Neither welding nor milling leaves quite the same distance between the two cheeks of a pivot every time. Each pivot pin has a flanged head, and something thin under the two heads of an axle must take up the difference.
- Datum: the pin's axis, at the cheek's outer face.
- The pin's 24.96 mm spigot passes through, and meets the head in a 0.5 mm radius. The cheek's seat has a lead-in that opens to 26 mm.
- The head is 50 mm across and is held by three M4 screws on a 37 mm circle.
- The two ends of an axle together leave 0.6 to 1.2 mm to fill. The end play that remains should stay within 0.1 mm.
- It is clamped flat and may meet grease and damp air.
- Yearly need: 480, chosen by the fitter at assembly.

A clamped shim needs an exact thickness and little else, so I take it from rolled stainless 304 shim stock, which comes to gauge and does not rust between the faces. A laser cuts the outline without a punching tool.

The usual piece is 0.46 mm thick. The same outline is also cut from 0.3, 0.38, 0.61 and 0.76 mm. Paired over the two ends of an axle, these five give sums from 0.6 to 1.22 mm in steps of no more than 0.08 mm, so the fitter can always get within 0.1 mm.

The bore is 26 mm, which clears the spigot and the radius under the head, which ends at 25.96 mm, and just matches the lead-in. The outside is 50 mm, like the head's, so the head is backed all round. Three 4.5 mm holes let the M4 screws through.

CAD program (CadQuery, mm):

```python
"""Trunnion shim."""

import cadquery as cq

EDGE = 0.5  # lead-in on turned edges and bores
SHIM_T = 0.46
CLEARANCE = {3: 3.4, 4: 4.5, 5: 5.5, 6: 6.6, 8: 9, 10: 11, 12: 13.5}

TRUNNION_SEAT_D = 25
TRUNNION_CAP_D = 50
TRUNNION_SCREWS_D = 37


def make_trunnion_shim():
    """Sets the joint's end play, whatever distance welding or milling leaves between the cheeks."""
    return (
        cq.Workplane("XY")
        .circle(TRUNNION_CAP_D / 2)
        .circle(TRUNNION_SEAT_D / 2 + EDGE)
        .extrude(SHIM_T)
        .faces(">Z")
        .workplane(origin=(0, 0, SHIM_T))
        .polarArray(TRUNNION_SCREWS_D / 2, 90, 360, 3)
        .hole(CLEARANCE[4])
    )


result = make_trunnion_shim()
```
